- A robot joint's wires run through the middle of its drive. This part shields them from the motor shaft and carries the joint's angle to an encoder at the rear.
- Datum: z = 0 at the inner face of the output flange; z runs to the rear.
- Output flange: 18 mm bore, 8 mm thick, from z = -8 to 0. The part turns with it, ±175°.
- Motor shaft round it: 20 mm bore, up to 3,000 rpm.
- Rear support: ball bearing 17 × 26 × 5 mm at z = 129 to 134, free to slide on this part.
- Encoder hub: 16 mm bore with one flat 7.52 mm from the axis, z = 141.6 to 146.6. A 0.8 mm shim goes before it and a 3 mm thin nut, M16 × 0.75, behind.
- Wires: a 5.5 mm bundle that must lie loose in a liner and twist.
- Light loads only; 2,000 a year.

The part needs a wide bore, a thin wall and true seats at both ends. I take drawn 7075-T6 tube, 19 mm outside, and turn only the ends. That leaves 0.5 mm all round inside the motor shaft.

- Front: an 18.06 mm seat presses into the flange. The step up to 19 mm stops on the flange's face and fixes the length.
- Rear: a 16.98 mm journal slides in the bearing. Its step lies 1 mm ahead of the bearing, so the tube never pushes on it.
- At z = 140.8 a shoulder takes the shim. Behind it the tube is 15.98 mm with one milled flat, which sets the encoder hub's angle, and ends in the thread for the nut.

The 13.5 mm bore gives the wires room to twist. It leaves 0.75 mm under the flat, the thinnest place, so I go no wider. The strong alloy is for that section and its fine thread.

CAD program (CadQuery, mm):

```python
"""Large cable tube."""

import cadquery as cq

CENTRING = 0.02
PRESS = 0.06  # onto the diameter of a pressed seat
LEAD_IN = 0.5
EDGE_BREAK = 0.3
PILOT_LEN = 2
BOARD_T = 1.6
READ_GAP = 0.5
SHIM_T = 0.8
WASHER_ROOM = 1
TUBE_FLAT = 0.5
TUBE_PROUD = 1

flange_t, gear_len = 8, 48
stack, rear_wall_t, pillar_len = 25, 9, 32
bearing_w, seal_w = 7, 4
hub_bore, web_t, ring_t, head_t, nut_t = 16, 3, 2, 2.5, 3
tube_d, tube_bore = 19, 13.5
tube_bearing_bore, tube_bearing_w = 17, 5

seal_z = gear_len + PILOT_LEN
front_floor_z = seal_z + seal_w + 1
front_bearing_z = front_floor_z + WASHER_ROOM
stack_z = front_bearing_z + bearing_w + 1
rear_bearing_z = stack_z + stack + bearing_w
brake_z = rear_bearing_z + rear_wall_t
board_z = brake_z + pillar_len
board_top = board_z + BOARD_T
motor_ring_z = board_z - head_t - READ_GAP - ring_t
output_ring_z = board_top + head_t + READ_GAP
tube_bearing_z = motor_ring_z + ring_t - tube_bearing_w
shim_z = output_ring_z - SHIM_T
nut_z = output_ring_z + ring_t + web_t
tube_end = nut_z + nut_t + TUBE_PROUD
tube_seat_d = tube_d - 1
hub_flat = hub_bore / 2 - TUBE_FLAT

# Pressed into the output flange; at the rear, a journal for its bearing and a threaded seat for the encoder hub.
bore, seat, r = tube_bore / 2, (tube_seat_d + PRESS) / 2, tube_d / 2
journal, end, step = (tube_bearing_bore - CENTRING) / 2, (hub_bore - CENTRING) / 2, tube_bearing_z - 1

tube = (
    cq.Workplane("XZ")
    .polyline([
        (bore, -flange_t), (seat, -flange_t), (seat, 0), (r, 0), (r, step), (journal, step), (journal, shim_z),
        (end, shim_z), (end, tube_end), (bore, tube_end),
    ])
    .close()
    .revolve(360, (0, 0, 0), (0, 1, 0))
    .faces("<Z").edges().chamfer(EDGE_BREAK)
    .faces(">Z").edges(cq.selectors.RadiusNthSelector(0)).chamfer(EDGE_BREAK)
    .faces(">Z").edges(cq.selectors.RadiusNthSelector(-1)).chamfer(LEAD_IN)
)

flat = (
    cq.Workplane("XY", origin=(hub_flat, 0, shim_z))
    .box(2, 2 * hub_flat, tube_end - shim_z, centered=(False, True, False))
)

result = tube.cut(flat)
```
